Each wheel of a model truck is steadied at the top by a link with a ball joint at either end. Please design the rod between the two joints, one drawing for all four corners.

The distance between ball centres is 72.9 mm at the front and 74.3 mm at the rear. The bought nylon joints have an M3 thread that begins 14 mm from the ball's centre and ends 6.8 mm from it. The nylon grips the thread, so no locknut is needed. The wheel's lean must be adjustable in the workshop, in steps of about a quarter of a millimetre.

Hard cornering and side knocks load the link with up to 40 N, in tension or compression. It runs in dust and grit. Four are needed a year.

At 58.5 mm the rod fits both links: it enters each joint by 6.8 mm at the front and 6.1 mm at the rear, about two thread diameters.

The load hardly matters. In the M3 root, 40 N gives about 9 MPa, so the joints set the size. The middle is 3.5 mm, just over the thread. Stainless 303 turns well and needs no coating.

Each end is threaded for 9 mm, which leaves 2 to 3 mm between joint and shoulder. The joints' blind holes allow only 0.4 mm of shortening at each front end and 1.1 mm at each rear one; lengthening costs grip. Both threads are right-handed, which keeps to one die. Turning the rod therefore does not change the length. Instead, one joint is taken off its ball and given half a turn, 0.25 mm. A 1.5 mm cross hole takes a pin to hold the rod meanwhile.

The part in CadQuery (millimetres):

```python
"""Camber rod."""

import cadquery as cq

LINK_D = 3.5
LINK_END = 9
CAMBER_ROD_L = 58.5

length = CAMBER_ROD_L

# A rod's threaded ends, from the shoulders out
link = cq.Workplane("XY").cylinder(length, 1.5).faces("|Z").edges().chamfer(0.4)
link = link.union(cq.Workplane("XY").cylinder(length - 2 * LINK_END, LINK_D / 2))

# tommy hole; both threads right-handed
link = link.cut(cq.Workplane("YZ").circle(1.5 / 2).extrude(2, both=True))

result = link
```
